- Opens and shuts a 3/4 inch line by a quarter turn about an upright axis. It floats between two seats. 3,000 a year.
- Each seat touches it on a 21 mm circle round the pipe's axis, 13.4 mm from the ball's centre. This asks for a 34 mm sphere.
- The cavity round it is 38 mm across.
- A stem from above turns it by a flat tang, 6.9 mm thick and 15.5 mm wide, whose tip is 12.8 mm above the centre. The tang lies along the pipe when shut. Line pressure must then be free to push the ball along the pipe.
- Passage at least 18 mm.
- 63 bar; up to 29 N m if stuck.
- Water, solvents, weak acids. Fluid trapped round an open ball must be able to escape.

316 bar suits the fluids and leaves a dense surface to polish. The sphere is turned to 34 ±0.02 mm, since its size feeds straight into the seats' squeeze.

The bore is 20 mm. The two ends are cut flat, 27.2 mm apart; there the sphere is still 20.4 mm across, so the 21 mm seat circles stay on polished surface when open.

A 7 mm slot takes the tang with 0.05 mm a side. It runs right across, in the direction of the pipe when shut, so the ball can slide on the tang toward its seat. Its floor is 12.5 mm from the centre, which clears the tang's tip by 0.3 mm and leaves 2.5 mm of wall over the bore. The seat circle reaches only 10.5 mm up, so the slot never crosses it.

A 3 mm hole through the slot's floor vents the cavity into the bore.

The part in FreeCAD (millimetres):

```python
"""Ball, from its centre. The bore runs along z; +y is up, toward the stem."""

import FreeCAD as App
import Part
from FreeCAD import Vector

PORT, BALL_D, BALL_HALF, BALL_VENT = 20, 34, 13.6, 3
TANG = 7
SLOT_Z = 12.5

port = Part.makeCylinder(PORT / 2, 2 * BALL_HALF, Vector(0, 0, -BALL_HALF))
slot = Part.makeBox(
    2 * BALL_D, BALL_D - SLOT_Z, TANG, Vector(-BALL_D, SLOT_Z, -TANG / 2)
)
vent = Part.makeCylinder(BALL_VENT / 2, BALL_D, Vector(0, 0, 0), Vector(0, 1, 0))

ball = (
    Part.makeSphere(BALL_D / 2)
    .common(
        Part.makeBox(
            BALL_D, BALL_D, 2 * BALL_HALF, Vector(-BALL_D / 2, -BALL_D / 2, -BALL_HALF)
        )
    )
    .cut(port)
    .cut(slot)
    .cut(vent)  # vents the cavity into the open port
)

result = ball
Part.show(result)
```
